The upper end of a robot's 2.4 m cleaning brush turns at 300 rpm in a sealed ball bearing of 20 × 42 × 12 mm, and this part hangs that bearing on the flat back of a cast housing. The housing has two M6 threads, 80 mm to either side of the brush axis and 24 mm above it when the bristles are new; as they wear, the brush has to come down by 12 mm, which brings its axis from 60 to 48 mm above the panel's glass. There are 20 mm between housing and brush, the 20 mm journal slides 3 mm each way in the bearing, and the load stays under 100 N. It works in dust and rain, and 600 are needed a year.

With under 100 N to carry, the bearing's width sets the thickness. A 15 mm plate holds the 12 mm bearing and leaves a 3 mm lip behind its outer ring. It also fits the 20 mm space.

The blank is laser cut from 6061, the seat is milled to a press fit with a 0.5 mm lead-in, and the part is anodised. The bearing goes in from the brush side, so the lip stops it from creeping toward the housing. The lip's bore is 35 mm, which leaves the sliding journal free.

Two upright slots, 6.6 × 18.6 mm, give the M6 screws 12 mm of travel. The screws start at the lower ends, and the block moves down.

Below the seat the outline closes to a rounded point about 30 mm under the axis. That keeps 9 mm of metal under the bearing, and stays 18 mm above the glass at the lowest setting.

The model, in FreeCAD:

```python
"""Bearing block. The origin is on the brush axis, in the face toward the brush; y points up, and z toward the housing, whose back is at z = 15."""

import math
import FreeCAD as App
import Part
from FreeCAD import Vector

BEARINGS = {"6004": (20, 27, 42, 12)}  # bore, inner ring, outside, width; all sealed (2RS)
SEATS = {number: sizes[2] - 0.014 for number, sizes in BEARINGS.items()}  # M7
BLOCK_T = 15
BRUSH_DROP, SLOT_W, BLOCK_SCREWS = 12, 6.6, [(-80, 24), (80, 24)]


def rounded(*corners):
    """A face through corners (x, y, radius)."""
    arcs = []
    for i, (x, y, radius) in enumerate(corners):
        corner = Vector(x, y, 0)
        back = (Vector(*corners[i - 1][:2], 0) - corner).normalize()
        ahead = (Vector(*corners[(i + 1) % len(corners)][:2], 0) - corner).normalize()
        half = back.getAngle(ahead) / 2
        inward = (back + ahead).normalize()
        reach = radius / math.tan(half)
        middle = corner + inward * (radius / math.sin(half) - radius)
        arcs.append((corner + back * reach, middle, corner + ahead * reach))
    edges = []
    for i, arc in enumerate(arcs):
        edges.append(Part.Arc(*arc).toShape())
        edges.append(Part.LineSegment(arc[2], arcs[(i + 1) % len(arcs)][0]).toShape())
    return Part.Face(Part.Wire(edges))


def slot(x, y, run, width, depth):
    """A slot along y, with its middle at (x, y), from z = 0 up."""
    r, low, high = width / 2, y - run / 2, y + run / 2
    edges = [
        Part.LineSegment(Vector(x + r, low, 0), Vector(x + r, high, 0)).toShape(),
        Part.Arc(Vector(x + r, high, 0), Vector(x, high + r, 0), Vector(x - r, high, 0)).toShape(),
        Part.LineSegment(Vector(x - r, high, 0), Vector(x - r, low, 0)).toShape(),
        Part.Arc(Vector(x - r, low, 0), Vector(x, low - r, 0), Vector(x + r, low, 0)).toShape(),
    ]
    return Part.Face(Part.Wire(edges)).extrude(Vector(0, 0, depth))


LEAD_IN = 0.5


def bearing_seat(number, t):
    """From z = 0, with a lip behind the outer ring."""
    bore, inner, outside, width = BEARINGS[number]
    d = SEATS[number]
    return [
        Part.makeCylinder(d / 2, width),
        Part.makeCylinder(math.ceil(outside - (inner - bore)) / 2, t),
        Part.makeCone(d / 2 + LEAD_IN, d / 2, LEAD_IN),
    ]


outline = [(-90, 16, 8), (0, -34, 30), (90, 16, 8), (90, 46, 8), (68, 46, 8), (34, 28, 20), (-34, 28, 20), (-68, 46, 8), (-90, 46, 8)]

part = rounded(*outline).extrude(Vector(0, 0, BLOCK_T))
for tool in bearing_seat("6004", BLOCK_T):
    part = part.cut(tool)
for x, y in BLOCK_SCREWS:
    part = part.cut(slot(x, y + BRUSH_DROP / 2, BRUSH_DROP, SLOT_W, BLOCK_T))

result = part.removeSplitter()
Part.show(result)
```
